This is the fixed half of a lopper's telescopic handle, measured here from its mouth at the jaw. A steel tang 17 × 5.5 mm reaches 77 mm inside, in a plastic liner that needs a bore of at least 18.9 mm.

Outside, a sliding collar of 22.4 mm bore and a fixed bearing sleeve of 22.15 mm bore must fit over the painted surface. The sliding tube's front end stands 341 mm from the mouth at full reach, and at least 70 mm of this tube must still be inside it. Two 4 mm spring pins cross it at right angles to the cutting plane, one 5.5 mm from the mouth and one 29 mm from the far end. The hand pushes with 200 N, 704 mm from the mouth, and the tube may not stay bent. It is used in rain. Yearly need: 120,000.

Bending is worst where the tang ends: 200 N × 627 mm = 125 N m. A steel tube 22 × 1.5 mm has a section modulus of 464 mm³, which gives 270 MPa against 355 MPa for S355. A 1 mm wall would reach 378 MPa and stay bent. The resulting 19 mm bore just takes the lined tang.

The outside stays at 22 mm because 0.06 mm of powder coat brings it to 22.12 mm, which fits inside both bearings. The coat goes on the outside only.

At 420 mm long, 79 mm remains inside the sliding tube at full reach. The tube is sawn to length and cross-drilled for both pins in one jig, at 5.5 and 391 mm, so the holes line up. They lie on the neutral axis of the cutting load, where they weaken the tube least.

CAD program (OpenSCAD, mm):

```openscad
// Inner tube.

$fn = 96;

INNER_D = 22;
INNER_WALL = 1.5;
INNER_L = 420;
INNER_BORE = INNER_D - 2 * INNER_WALL;
PIN_D = 4;
TANG_PIN_AT = 8.5;
FERRULE_WALL = 2;
SLEEVE_RIM = 1;
GUIDE_LIP = 1;
PLUG_PIN_AT = 30;
TUBE_AT = FERRULE_WALL + SLEEVE_RIM;
LOCK_AT = TUBE_AT + INNER_L + GUIDE_LIP;
INNER_HOLES = [TANG_PIN_AT - TUBE_AT, LOCK_AT - PLUG_PIN_AT - TUBE_AT];

module tube(d, bore, length) {
    linear_extrude(length)
        difference() {
            circle(d = d);
            circle(d = bore);
        }
}

module pin_holes() {
    for (z = INNER_HOLES)
        translate([0, 0, z])
            rotate([0, 90, 0])
                cylinder(d = PIN_D, h = 2 * INNER_D, center = true);
}

module inner() {
    difference() {
        tube(INNER_D, INNER_BORE, INNER_L);
        pin_holes();
    }
}

inner();
```
